Both ends of a toy boat's two hulls carry a small block; at the sterns a kicking foot rocks on it. Distances run outward from the outer face of the hull's eyelet.

- The eyelet is 1.6 mm thick, with a hexagon hole 3.4 mm across flats, two corners vertical.
- Behind it sits a cap with a 3 mm bore, from -1.6 to -6.6 mm.
- The foot's pin has a 3.3 mm journal. It crosses level at +3.6 mm and must stay level.
- Along the pin there is 7.3 mm between its shoulder and the shin.
- The pin loads the block with about 1.5 N, reversing at 90 strokes a minute, in fresh water.
- The same piece serves all four hull ends: 800,000 a year.

The block has to hold a pin level and come out of a simple mould, since 800,000 are needed. I mould it in ABS and part it through the axis of its peg. The cross hole then lies along the mould's opening, and neither needs a slide.

The peg starts as a hexagon 3.3 mm across flats, 0.1 mm under the eyelet's, which stops the block from turning. It goes on as a 2.96 mm round, with three low pads that grip the cap about half way along its bore. It ends 6 mm behind the face, inside the cap.

The cross hole is 3.5 mm, for 0.2 mm of running play. The block is 6.6 mm wide, which leaves 0.7 mm of the room along the pin, and 6.8 mm long, which leaves 1.45 mm of wall beyond the hole. Its outer corners are rounded to 2.6 mm.

CAD program (build123d, mm):

```python
"""Coupler. Its peg, along -x, is keyed in an eyelet and held by a cap; at the sterns a foot rocks in its cross hole."""

from build123d import *

DRAFT = 1
LEAD_IN = 0.3
HOLE = 3
PEG_SLIDE, PEG_GRIP, PAD, PAD_RAMP = 0.04, 0.08, 0.6, 0.7  # a peg slides in its holes, and grips each by three low pads, with about 20 N
KEY_PLAY = 0.1
RUNNING_HOLE = 3.5
EYELET_T = 1.6
EYELET_KEY = 3.4
COUPLER_W, COUPLER_L, COUPLER_PEG, COUPLER_HOLE = 6.6, 6.8, 6, 3.6
CAP_L = 5


def extrude_drafted(amount, sketch=None, angle=DRAFT, both=False, mode=Mode.ADD):
    """Extrudes a level sketch along z with draft on its walls; both: to either side of the parting line."""
    for prism in extrude(sketch, amount=amount, dir=(0, 0, 1), mode=Mode.PRIVATE).solids():
        ends = prism.faces().filter_by(Plane.XY).sort_by(Axis.Z, reverse=amount < 0)
        root = Plane(ends[0].center(), z_dir=(0, 0, amount))
        half = prism.draft([face for face in prism.faces() if face not in ends], root, angle)
        add([half, half.mirror(root)] if both else half, mode=mode)


def bore(d, low, high, lead=(LEAD_IN, LEAD_IN)):
    """A cored hole along z, with a lead-in at its lower and upper mouth."""
    r = d / 2
    lower = [(r + lead[0], low), (r, low + lead[0])] if lead[0] else [(r, low)]
    upper = [(r, high - lead[1]), (r + lead[1], high)] if lead[1] else [(r, high)]
    with BuildPart() as hole:
        with BuildSketch(Plane.XZ):
            Polygon((0, low), *lower, *upper, (0, high), align=None)
        revolve()
    return hole.part


def peg(hole, length, grips=None, keyed=False, blend=0):
    """A push-fit peg along z for a hole of this size, with a lead-in at its tip. grips: where its pads stand; half way, if left out.
    keyed: a hexagon, with its corners along x. blend: the hexagon's root flares into the hole's lead-in."""
    core, top = (hole - PEG_SLIDE) / 2, (hole + PEG_GRIP) / 2
    with BuildPart() as pads:
        with BuildSketch(Plane.XZ):
            Polygon((core / 2, -PAD / 2 - PAD_RAMP), (core - 0.02, -PAD / 2 - PAD_RAMP), (top, -PAD / 2), (top, PAD / 2), (core - 0.02, PAD / 2 + PAD_RAMP),
                    (core / 2, PAD / 2 + PAD_RAMP), align=None)
        revolve()
        with BuildSketch():
            with PolarLocations(core, 3, start_angle=90):
                Rectangle(core / 2, PAD)
        extrude(amount=length, both=True, mode=Mode.INTERSECT)
    with BuildPart() as part:
        with BuildSketch():
            if keyed:
                RegularPolygon(core, 6, major_radius=False)
            else:
                Circle(core)
        extrude(amount=length)
        chamfer(part.edges().group_by(Axis.Z)[-1], LEAD_IN)
        if blend:
            with BuildSketch():
                RegularPolygon(core + blend, 6, major_radius=False)
            extrude(amount=blend + 0.1, taper=45)
        with Locations(*[(0, 0, z) for z in grips or [length / 2]]):
            add(pads.part)
    return part.part


def hex_end(flats, length):
    with BuildPart() as part:
        with BuildSketch():
            RegularPolygon(flats / 2, 6, major_radius=False)
        extrude(amount=length)
        chamfer(part.edges().group_by(Axis.Z)[-1], LEAD_IN)
    return part.part


with BuildPart() as coupler:
    with BuildSketch() as block:
        Rectangle(COUPLER_L, COUPLER_W, align=(Align.MIN, Align.CENTER))
        fillet(block.vertices().group_by(Axis.X)[-1], 2.6)
    extrude_drafted(COUPLER_W / 2, both=True)
    with Locations(Plane((0.1, 0, 0), x_dir=(0, 1, 0), z_dir=(-1, 0, 0))):
        add([hex_end(EYELET_KEY - KEY_PLAY, EYELET_T), peg(HOLE, COUPLER_PEG + 0.1, [EYELET_T + CAP_L / 2])])
    with Locations((COUPLER_HOLE, 0)):
        add(bore(RUNNING_HOLE, -COUPLER_W / 2, COUPLER_W / 2), mode=Mode.SUBTRACT)

result = coupler.part
```
